The upper hinge pin of a self-closing cooler door is fixed to a bracket and points down into the door. It also holds the head of the spring rod that shuts the door.

Heights are measured down from the bracket's underside, on the hinge axis.
- Bracket: 4 mm steel with a 12 mm hole, within reach from above. The pin must be fixed to it at a set angle.
- Bush in the door: 12 mm bore, from 2 to 14 mm down, with a 20 mm flange on top. The door must be free to rise by up to 1 mm.
- Rod: 2.5 mm square, coming up the axis and ending 5 mm down. It must be gripped over 8 mm and not turn.
- Loads: 1.7 Nm from the rod, and about 100 N sideways when the door is pulled against its stop.
- Damp air.
- 4,000 a year.

One turned piece serves as bearing and socket. It is S355 bar, which welds well, and it is zinc-plated together with its bracket.

The shaft is 11.9 mm in diameter, a running fit in the 12 mm bush even after plating. A 4 mm spigot fills the bracket's hole for a plug weld on the far side. An 18 mm collar, 1 mm thick, sets the pin square on the bracket and stays 1 mm clear of the bush's flange, which is the lift the door needs. Below the collar the shaft runs 12 mm, and 0.8 mm chamfers lead it in.

The socket is a 2.6 mm square, 0.1 mm over the rod, broached after a 2.7 mm pilot hole. Broaching the full 17 mm would be slow and of no use, so a 5 mm hole from the bracket end relieves it. About 8 mm of square is left at the tip, and the broach can pass right through.

The model, in FreeCAD:

```python
"""Closer pin, drawn upside down: z is the distance down from the bracket's underside."""

import FreeCAD as App
import Part
from FreeCAD import Vector

PIN_D, PIN_L, SPIGOT_L, COLLAR_D, COLLAR_T = 12, 12, 4, 18, 1
TORSION, TORSION_FREE, TORSION_GRIP = 2.5, 5, 8  # the closer's square rod, its clearance hole and its length in each socket
SQUARE = TORSION + 0.1
SQUARE_PILOT = TORSION + 0.2


def drilled(d, depth, z):
    """A blind hole, up from the given height, that ends in the drill's point."""
    bore = Part.makeCylinder(d / 2, depth, Vector(0, 0, z))
    point = Part.makeCone(d / 2, 0, 0.3 * d, Vector(0, 0, z + depth))
    return bore.fuse(point)


def square_socket(length):
    """A broached hole for the torsion rod, up from the origin."""
    pilot = Part.makeCylinder(SQUARE_PILOT / 2, length)
    square = Part.makeBox(SQUARE, SQUARE, length, Vector(-SQUARE / 2, -SQUARE / 2, 0))
    return pilot.fuse(square).removeSplitter()


PIN_PLAY, PIN_LEAD = 0.1, 0.8


def make_hinge_pin():  # stands on its collar, and is plug-welded from the bracket's far side
    collar = Part.makeCylinder(COLLAR_D / 2, COLLAR_T)
    pin = Part.makeCylinder((PIN_D - PIN_PLAY) / 2, SPIGOT_L + COLLAR_T + PIN_L, Vector(0, 0, -SPIGOT_L))
    rims = [e for e in pin.Edges if isinstance(e.Curve, Part.Circle)]
    return pin.makeChamfer(PIN_LEAD, rims).fuse(collar)


PIN_RELIEF = SPIGOT_L + COLLAR_T + PIN_L - TORSION_GRIP - 1

result = (
    make_hinge_pin()
    .cut(drilled(TORSION_FREE, PIN_RELIEF, -SPIGOT_L))
    .cut(square_socket(COLLAR_T + PIN_L))
    .removeSplitter()
)
Part.show(result)
```
